- Purpose: close the end of a gantry's hollow main beam, keep coolant and chips out, and hold the section square.
- Datum: the centre of the beam's end face.
- The beam is a steel tube 200 mm wide and 400 mm high, with an 8 mm wall and 20 mm corner radii.
- A guide channel lies on each side. Its web runs from 100 to 119 mm off centre, at heights of 80 to 200 mm above it. Beyond 119 mm the channel is open, and must stay so: a milling cutter runs out there and the carriage's rollers enter there.
- No working load.
- The beam is painted after everything is joined.
- Quantity: 60 a year.

A flat plate is enough, since the part only closes and squares the tube. It is laser-cut from 10 mm S235 and welded on.

The width is fixed by the channels. At 230 mm the plate reaches 115 mm from the middle, 4 mm short of the open part of each channel, so cutter and rollers pass freely. It also stands 15 mm out from the tube's sides, which gives a corner for a fillet weld there.

The height is 392 mm, 8 less than the tube's. Top and bottom edges therefore lie 4 mm inside the tube's outline, half way across its 8 mm wall, and leave a ledge for the weld without anything standing above the beam. The corners have a 5 mm radius, which takes off the sharp points.

The model, in CadQuery:

```python
"""Beam end."""

import cadquery as cq

BEAM_END = (230, 392, 10)


def plate(w, h, t, r=0):
    """A rectangular plate on z = 0, with corners of radius r."""
    part = cq.Workplane("XY").box(w, h, t, centered=(True, True, False))
    return part.edges("|Z").fillet(r) if r else part


result = plate(*BEAM_END, 5)
```
